This is the lowest front cover of an indoor air-conditioning cabinet, 2515 mm wide in a tier 585 mm high, and its outer face stands 25.5 mm in front of the frame. It carries a 10 kg air grille whose neck is 2166 x 438 mm, centred, with fixing points 232.5 mm above and below centre at 340 and 1020 mm to each side. The frame offers two lugs with M6 threads under the cover's top edge and two M6 screw heads, 11 mm over their washers, standing up under its lower edge, all 1212 mm either side of centre and 13 mm behind the outer face; one person must be able to take the cover off. The next cover stands 2 mm above this one, and holes in its lower edge drop over the heads of this one's two top screws.

The cover is a shallow tray in 1.2 mm DC01 steel, laser cut, folded on the brake and powder coated. Its four flanges are 25 mm deep, which stiffens the long narrow strips round the opening and stops 0.5 mm short of the frame. The corners stay open, so the brake needs no special tool.

The top flange rests on the two lugs and takes the weight, with 7.5 mm holes for the M6 screws. Holes of 13 mm in the lower flange drop over the screw heads below, so the foot is located without a fastener and the panel lifts off once the cover above it is off and two screws are out.

The opening is 2168 x 440 mm, 1 mm clear all round the grille's neck. Eight 5 mm holes lie 12.5 mm outside it, so the grille is screwed on from behind and no screw shows.

The model, in CadQuery:

```python
"""Lower panel."""

import cadquery as cq

WIDTH = 2515
HEIGHT = 1829
THIN = 1.2
BEND_R = 3  # inside the folds of trays and channels
CLEAR = 5
PANEL, PANEL_FOOT, SEAM = 25.5, 70, 2  # depth, lower edge, gap between panels
PANEL_H = (HEIGHT - PANEL_FOOT - 2 * SEAM) / 3
FX = WIDTH / 2 - PANEL
TUBE = 40
POST_X = FX - TUBE / 2
ANGLE_HOLE = 12.5
GRILLE_W = 2162
GRILLE_H = 434
BORDER = 31


def channel(width, depth, t, length):
    """Folded sheet along Y, open below; the outer face lies on z = 0."""
    base = cq.Workplane("XY", origin=(0, 0, -depth))
    outer = (
        base.box(width, length, depth, centered=(True, True, False))
        .edges("|Y and >Z")
        .fillet(BEND_R + t)
    )
    inner = (
        base.box(width - 2 * t, length, depth - t, centered=(True, True, False))
        .edges("|Y and >Z")
        .fillet(BEND_R)
    )
    return outer.cut(inner)


def between_folds(length, t):
    return length - 2 * BEND_R - 3 * t


def tray(w, h, depth, t):
    """Four flanges with open corners; the outer face lies on z = 0."""
    sides = channel(w, depth, t, between_folds(h, t))
    ends = channel(h, depth, t, between_folds(w, t)).rotate((0, 0, 0), (0, 0, 1), 90)
    return sides.union(ends)


# It hangs on two lugs; the holes below drop over the heads of the screws under it.
lugs = [(-POST_X, 0), (POST_X, 0)]
lower_holes = (
    cq.Workplane("XZ", origin=(0, -PANEL_H / 2, ANGLE_HOLE - PANEL))
    .pushPoints(lugs)
    .circle(6.5)
    .extrude(-2 * THIN)
)
upper_holes = (
    cq.Workplane("XZ", origin=(0, PANEL_H / 2, ANGLE_HOLE - PANEL))
    .pushPoints(lugs)
    .circle(3.75)
    .extrude(2 * THIN)
)

opening = cq.Workplane("XY").box(GRILLE_W + 6, GRILLE_H + 6, 4 * THIN)
grille_screws = (
    cq.Workplane("XY")
    .rarray(680, GRILLE_H + BORDER, 4, 2)
    .circle(CLEAR / 2)
    .extrude(-2 * THIN)
)

result = (
    tray(WIDTH, PANEL_H, PANEL - 0.5, THIN)
    .cut(lower_holes)
    .cut(upper_holes)
    .cut(opening)
    .cut(grille_screws)
)
```
